At one side of a scissor jack, a cross pin joins an upper and a lower arm and is also the nut that the lifting screw pulls on. From the pin's middle, the upper arm's two ears reach out to 21 mm and the lower arm's to 23.8 mm; each ear is 2.5 mm thick, with a 25.25 mm hole. The arms swing on the pin by 72 degrees each, in opposite directions. The screw, Tr14 x 3, crosses the pin's axis at right angles in the middle and pulls with up to 19.2 kN; it is fed in from one side at assembly. The ears must not slip off the ends. Expect about 100 lifts in a life, greased once, in a damp car. The yearly number is 100,000.

The tapped hole takes away most of the pin just where it bends most, and that settles the material. The ears press on each end with 9.6 kN, 21 mm out on average. The thread spreads its pull to both sides of the middle, so I take a lever of 18 mm. A 25 mm pin keeps some 350 mm³ of section modulus beside the hole: about 500 MPa. I use 42CrMo4 bar, bought already tempered, which yields at about 750 and needs no heat treatment after machining.

About eight turns of thread share the pull at just over 40 MPa on the flanks. That is enough for a hundred greased lifts, so no bronze nut is needed. The hole is countersunk to 15.5 mm on the side where the screw enters.

The pin is 55.6 mm long and stands 4 mm out of the outer ears at each end. After assembly two nicks are struck in each rim, which push lugs 1.2 mm out over the ear. This keeps the arms on without rings or washers. Zinc plating protects it.

The part in FreeCAD (millimetres):

```python
"""Nut trunnion."""

import FreeCAD as App
import Part
from FreeCAD import Vector

SHEET = 2.5
SIDE_PLAY = 0.3  # between nested, dip-painted walls
UPPER_W = 42
LOWER_W = UPPER_W + 2 * (SIDE_PLAY + SHEET)
TRUNNION_D, TRUNNION_OUT, TRUNNION_CHAMFER = 25, 4, 0.6
TRUNNION_L = LOWER_W + 2 * TRUNNION_OUT
STAKE_W, STAKE_IN, STAKE_H, STAKE_OUT = 9, 2.5, 1.4, 1.2  # two nicks in each end's rim push lugs out over the ear
NUT_STAKE_A = 105
MOUTH_D = 15.5  # of the cross hole, where the screw goes in
THREAD_D = 14
hole = THREAD_D
stake_angle = NUT_STAKE_A

r, end, ear = TRUNNION_D / 2, TRUNNION_L / 2, (LOWER_W + SIDE_PLAY) / 2
strip = Part.makeBox(
    2 * TRUNNION_D, STAKE_W, 2 * TRUNNION_L, Vector(-TRUNNION_D, -STAKE_W / 2, -TRUNNION_L)
)
strip.rotate(Vector(0, 0, 0), Vector(0, 0, 1), stake_angle)
foot = Vector(0, 0, end - STAKE_H)
nicks = (
    Part.makeCylinder(r + STAKE_OUT, STAKE_H, foot)
    .cut(Part.makeCylinder(r - STAKE_IN, STAKE_H, foot))
    .common(strip)
)
lugs = Part.makeCylinder(r + STAKE_OUT, end - STAKE_H - ear, Vector(0, 0, ear)).common(strip)

pin = Part.makeCylinder(r, end)
rim = [e for e in pin.Edges if e.CenterOfMass.z > end - 0.001]
pin = pin.makeChamfer(TRUNNION_CHAMFER, rim)
pin = pin.cut(nicks).fuse(lugs).removeSplitter()
pin = pin.fuse(pin.mirror(Vector(0, 0, 0), Vector(0, 0, 1)))

# the 90 degree mouth is MOUTH_D wide at x = r; its cone starts 1 mm outside the pin
bore = Part.makeCylinder(hole / 2, 4 * r, Vector(-2 * r, 0, 0), Vector(1, 0, 0))
mouth = Part.makeCone(MOUTH_D / 2 + 1, 0, MOUTH_D / 2 + 1, Vector(r + 1, 0, 0), Vector(-1, 0, 0))

result = pin.cut(bore).cut(mouth)
Part.show(result)
```
